- Turns a hand knob's rotation into 18 mm of lift for a valve disc, and must push and pull it while turning. Heights are from the stem's lower end, valve shut.
- Knob: 6.35 bore, 12 deep, one set screw.
- Drive nut: fixed, bronze, 7/16-12 Acme right hand with a 9 bore, from 30.3 to 44.8. With the valve open it sits 18 lower on the stem.
- Below: a flat bronze pad, 12.8 across, takes the push.
- Pull: a bronze ring nut, 11.2 bore and 8.5 long, its lower face at 3.8. It is put on from the knob end. The socket round stem and pad is 13.2 across.
- The setting must hold by itself.
- Torque 1.5 N m; push 1,030 N, pull 740 N.
- Greased, in room air, to 150 °C; 800 a year.

A stem that pushes, pulls and turns needs a face for each direction. It is turned from 303, which cuts cleanly and runs well on bronze.

The tip is 7 across with a 0.3 chamfer, so it presses the pad at 1,030 / 32 = 32 MPa on a small friction radius. Above it a 12.9 collar, 2.5 thick, pulls on the ring nut with 0.3 end float. An 11.11 journal, 8 long, runs in the nut's bore. It is no wider than the thread, so the nut slides on over the top.

The journal ends at 11.5, just short of the drive nut's lowest position at 12.0, end float included. An 8.5 relief, 4 long, clears the tool and fits inside the drive nut's 9 bore.

The single-start Acme has a lead angle of 3.8°, so it holds its setting.

The shank is 6.35 x 12.7, with a flat 0.8 deep. At 1.5 N m, shear in a 5.55 round would be about 45 MPa.

CAD program (build123d, mm):

```python
"""Stem."""

from math import radians, tan
from build123d import *

EDGE = 0.3  # broken edges
BODY_Z = 35
BODY_H = 49
FLANGE_H = 12.7
BONNET_H = 10.8
FLANGE_Z = BODY_Z + BODY_H
BONNET_Z = FLANGE_Z + FLANGE_H
ACME_D, PITCH, ACME_ANGLE = 11.11, 25.4 / 12, 29
ACME_CLEAR, ACME_TIP = 0.125, 0.8  # clearance and width at the roots
ACME_ROOT_D = ACME_D - PITCH - 2 * ACME_CLEAR
TURNS = 8.5
STROKE = TURNS * PITCH
NUT_TURNED = 240
NUT_Z = BONNET_Z + BONNET_H
MOUNT_L = 9.5
SHANK_D, SHANK_L, STEM_TOP_Z = 6.35, 12.7, 130.5  # seat of a 1/4 inch set-screw knob
CENTRE_DEPTH, CENTRE_ANGLE = 2, 60  # centre hole in its end
FLAT_DEPTH, FLAT_L, FLAT_RUNOUT, FLAT_TURNED = 0.8, 12.5, 3.5, 135
SWIVEL_L = 6
SWIVEL_HEAD_H = 2.5
COLLAR_D, COLLAR_H, TIP_D, TIP_H, END_FLOAT = 12.9, 2.5, 7, 1, 0.3
JOURNAL_L, RUNOUT_D, RUNOUT_L = 8, 8.5, 4
SWIVEL_Z = NUT_Z - MOUNT_L - STROKE - SWIVEL_HEAD_H  # its head meets the drive nut at full lift
COLLAR_TOP = TIP_H + COLLAR_H
STEM_Z = SWIVEL_Z - SWIVEL_L - END_FLOAT - COLLAR_TOP
STEM_L = STEM_TOP_Z - STEM_Z
JOURNAL_TOP = COLLAR_TOP + JOURNAL_L
THREAD_FROM, THREAD_TO = JOURNAL_TOP + RUNOUT_L, STEM_L - SHANK_L
THREAD_PHASE = (NUT_Z - STEM_Z + PITCH * (180 + FLAT_TURNED - NUT_TURNED) / 360) % PITCH  # half a turn from the nut's groove
UP = Align.CENTER, Align.CENTER, Align.MIN
DOWN = Align.CENTER, Align.CENTER, Align.MAX


def rims(part, *places):
    """The circular edges about the axis at each (diameter, height)."""
    circles = part.edges().filter_by(GeomType.CIRCLE)
    return [e for e in circles for d, z in places if abs(e.radius - d / 2) < 0.01 and (e.arc_center - Vector(0, 0, z)).length < 0.01]


def acme_turn(root_d, open_d):
    """One turn of the thread's groove, which starts on +x at z = 0."""
    wide = ACME_TIP + abs(open_d - root_d) * tan(radians(ACME_ANGLE / 2))
    with BuildPart() as turn:
        with BuildLine() as path:
            Helix(PITCH, PITCH, root_d / 2)
        with BuildSketch(Plane.XZ):
            Polygon((root_d / 2, -ACME_TIP / 2), (open_d / 2, -wide / 2), (open_d / 2, wide / 2), (root_d / 2, ACME_TIP / 2), align=None)
        sweep(path=path.line, is_frenet=True)
    return turn.part


groove = acme_turn(ACME_ROOT_D, ACME_D + EDGE)
with BuildPart() as stem:
    Cylinder(TIP_D / 2, TIP_H, align=UP)
    with Locations((0, 0, COLLAR_TOP)):
        Cylinder(COLLAR_D / 2, COLLAR_H, align=DOWN)
        Cylinder(ACME_D / 2, JOURNAL_L, align=UP)
    with Locations((0, 0, THREAD_FROM)):
        Cylinder(RUNOUT_D / 2, RUNOUT_L, align=DOWN)
        Cylinder(ACME_D / 2, THREAD_TO - THREAD_FROM, align=UP)
    with Locations((0, 0, THREAD_TO)):
        Cylinder(SHANK_D / 2, SHANK_L, align=UP)
    chamfer(rims(stem, (TIP_D, 0), (COLLAR_D, TIP_H), (SHANK_D, STEM_L)), EDGE)
    chamfer(rims(stem, (ACME_D, THREAD_FROM), (ACME_D, THREAD_TO)), PITCH / 2)
    with Locations((0, 0, STEM_L)):
        Cone(0, CENTRE_DEPTH * tan(radians(CENTRE_ANGLE / 2)), CENTRE_DEPTH, align=DOWN, mode=Mode.SUBTRACT)
    with BuildSketch(Plane.XZ), Locations((SHANK_D / 2 - FLAT_DEPTH, STEM_L - FLAT_L)):
        RectangleRounded(2 * FLAT_L, 2 * FLAT_L, FLAT_RUNOUT, align=Align.MIN)
    extrude(amount=SHANK_D / 2, both=True, mode=Mode.SUBTRACT)
    for k in range(int(THREAD_FROM / PITCH) - 1, int(THREAD_TO / PITCH) + 1):
        add(Pos(Z=THREAD_PHASE + k * PITCH) * groove, mode=Mode.SUBTRACT)

result = stem.part
```
